- A robot's vertical 20 mm shaft carries a 40 mm stop collar that sinks into the arm. This part receives it, catches overruns and keeps water out.
- Datum: shaft axis, on the nut plate's top; x runs to the rear.
- Foot: round a nut flange 64 across, screw heads up to 10 high; M4 threads at (11, ±33.8).
- Pulley above the nut: 50.6 across, top at 46.3. Its belt, 50 across, leaves at 7.8 degrees from x and must lift off.
- Collar's underside at full stroke: 63.5. It lands on a 10 mm rubber ring, 43 across, with a gap 12 wide toward x for the drain; 7 kN at most.
- A cap 33 across, pressed in 2.5 deep, holds a felt ring round the shaft.
- Cover: underside at 132, inside 58 across, fixed by three M3 screws on a 51 mm circle; a 1 mm seal lies between.
- Drain: G1/8 fitting toward x.
- Splashes from above. 400 a year.

The floor has to lie above the pulley at 46.3 and leave room for the 10 mm ring under the collar at 63.5. I put its top at 52 and its underside at 48, which leaves the collar 1.5 mm short of the ring in normal work.

One piece, turned from 6061, avoids joints that could leak. Above the floor is a 43 mm bore, 1.5 mm clear of the collar all round. The neck is only 2.5 mm thick, then widens to 57 at the top for the M3 threads and the seal. The top is at 131.

Below the floor a 54 mm skirt surrounds the pulley. A window 53 wide, open at the bottom, lets the well lift off the belt. It leaves about 330 mm2 of wall, so 7 kN give 21 MPa on average. The centroid of this wall lies 13.7 mm from the shaft's axis, so the load also bends it: the window's edges see about 75 MPa. 6061-T6 yields at 240, so it holds.

A 64.2 bore centres the 79 mm foot on the nut's flange, and two M4 screws hold it. The drain thread is centred 2.5 mm above the floor, behind a milled spot face, so its hole cuts a little below the floor and water runs out.

The part in FreeCAD (millimetres):

```python
"""Quill well. The upper collar sinks into it; the cover's turret is screwed onto it."""

import math
import FreeCAD as App
import Part
from FreeCAD import Vector


def polar(r, angle, centre=(0, 0)):
    return centre[0] + r * math.cos(math.radians(angle)), centre[1] + r * math.sin(math.radians(angle))


def bolt_circle(pcd, count, start=0, centre=(0, 0)):
    return [polar(pcd / 2, start + 360 * k / count, centre) for k in range(count)]


def both(*points):
    """Each point, and its twin across the middle plane."""
    return [(x, side * y) for x, y in points for side in (1, -1)]


def bearing_to(a, b):
    return math.degrees(math.atan2(b[1] - a[1], b[0] - a[0]))


def centres(pitch, teeth, driven, driver):
    """The distance between the two pulleys of an endless belt."""
    r1, r2 = (n * pitch / (2 * math.pi) for n in (driven, driver))
    c = teeth * pitch / 3
    for _ in range(20):
        a = math.asin((r1 - r2) / c)
        c = (teeth * pitch - r1 * (math.pi + 2 * a) - r2 * (math.pi - 2 * a)) / (2 * math.cos(a))
    return c


OUTER_L = 250
LEAD_IN = 0.5                                  # chamfer on bores, spigots and shaft ends
CLEAR = {3: 3.4, 4: 4.5, 5: 5.5, 6: 6.6, 8: 9}
PIPE = 9.73                                    # G1/8, ISO 228
PITCH = {3: 0.5, 4: 0.7, 5: 0.8, 6: 1, 8: 1.25, 10: 1.5, 12: 1, 16: 1, 20: 1.5, 32: 1.5, PIPE: 0.907}
CORE = {3: 2.5, 4: 3.3, 5: 4.2, 6: 5, 8: 6.8, 10: 8.5, PIPE: 8.8}
RUN_OUT = 1.6                                  # pitches of drilled hole under a blind thread
GASKET_GAP = 1
QUILL = (-OUTER_L, 0)
FRAME_Z1 = 281
COVER_WALL = 3
TURRET_Z = 428
TURRET_SCREWS, TURRET_TAP = bolt_circle(51, 3, 60), 7             # into the well
LIFT_BELT = dict(pitch=5, teeth=96, driven=30, driver=20)         # 5M-480
LIFT_Y = 24
LIFT = (-OUTER_L + math.sqrt(centres(**LIFT_BELT) ** 2 - LIFT_Y ** 2), LIFT_Y)
NUT_PLATE_T = 12
SCREW_NUT_Z = FRAME_Z1 + NUT_PLATE_T
WELL_H = TURRET_Z - COVER_WALL - GASKET_GAP - SCREW_NUT_Z
WELL_FOOT, WELL_BODY, WELL_D, WELL_TOP = (79, 16), (60, 63), 48, (57, 10)         # diameters, with their heights
WELL_PILOT, WELL_SKIRT, WELL_BORE, WELL_FLOOR, WELL_HOLE = (64.2, 11), (54, 48), 43, 52, 21
WELL_SCREWS, WELL_WINDOW = both(polar(35.5, 72)), 53              # the window is open below, and lifts off the belt
WIPER_CAP_D = 33
WIPER_CAP_SEAT = 2.5
DRAIN_Z = WELL_FLOOR + 2.5
DRAIN_TAP = 9.5
DRAIN_SPOT_D = 14
DRAIN_SPOT = 1.5


def tapped(point, d, depth, direction):
    """A blind thread from the point, with the drilled hole under it."""
    return [Part.makeCylinder(d / 2, depth, point, direction),
            Part.makeCylinder(CORE[d] / 2, depth + RUN_OUT * PITCH[d], point, direction)]


def chamfered(corners):
    """The points (r, z) of a half section; a third number is the chamfer at that corner."""
    points = []
    for before, corner, after in zip(corners[-1:] + corners[:-1], corners, corners[1:] + corners[:1]):
        if len(corner) == 2:
            points.append(corner)
        else:
            for other in (before, after):
                part = corner[2] / math.dist(corner[:2], other[:2])
                points.append(tuple(a + (b - a) * part for a, b in zip(corner[:2], other)))
    return points


def turned(section):
    points = [Vector(r, 0, z) for r, z in chamfered(section)]
    half_section = Part.Face(Part.makePolygon(points + points[:1]))
    return half_section.revolve(Vector(0, 0, 0), Vector(0, 0, 1), 360)


def steps(*sizes):
    """The corners of a stepped wall, from (diameter, from, to)."""
    return [(d / 2, z) for d, *zs in sizes for z in zs]


WIPER_Z, WELL_NECK = WELL_FLOOR - WIPER_CAP_SEAT, (WELL_BODY[1], WELL_H - WELL_TOP[1])
WELL_SECTION = [(WELL_PILOT[0] / 2, 0, LEAD_IN), (WELL_FOOT[0] / 2, 0, LEAD_IN), (WELL_FOOT[0] / 2, WELL_FOOT[1], LEAD_IN),
                *steps((WELL_BODY[0], WELL_FOOT[1], WELL_BODY[1]), (WELL_D, *WELL_NECK), (WELL_TOP[0], WELL_NECK[1])),
                (WELL_TOP[0] / 2, WELL_H, LEAD_IN), (WELL_BORE / 2, WELL_H, LEAD_IN),
                (WELL_BORE / 2, WELL_FLOOR), (WIPER_CAP_D / 2, WELL_FLOOR, LEAD_IN),
                *steps((WIPER_CAP_D, WIPER_Z), (WELL_HOLE, WIPER_Z, WELL_SKIRT[1]), (WELL_SKIRT[0], WELL_SKIRT[1], WELL_PILOT[1]), (WELL_PILOT[0], WELL_PILOT[1]))]
DRAIN_X, LIFT_HEADING = WELL_BODY[0] / 2 - DRAIN_SPOT, bearing_to(QUILL, LIFT)

well = turned(WELL_SECTION)

window = Part.makeBox(WELL_FOOT[0], WELL_WINDOW, WELL_SKIRT[1], Vector(0, -WELL_WINDOW / 2, 0))
window.rotate(Vector(0, 0, 0), Vector(0, 0, 1), LIFT_HEADING)

cuts = [window]
for x, y in WELL_SCREWS:
    cuts.append(Part.makeCylinder(CLEAR[4] / 2, WELL_FOOT[1], Vector(x, y, 0)))
for x, y in TURRET_SCREWS:
    cuts += tapped(Vector(x, y, WELL_H), 3, TURRET_TAP, Vector(0, 0, -1))

drain = Vector(DRAIN_X, 0, DRAIN_Z)
cuts.append(Part.makeCylinder(DRAIN_SPOT_D / 2, WELL_BODY[0] - DRAIN_X, drain, Vector(1, 0, 0)))
cuts += tapped(drain, PIPE, DRAIN_TAP, Vector(-1, 0, 0))

for tool in cuts:
    well = well.cut(tool)

result = well.removeSplitter()
Part.show(result)
```
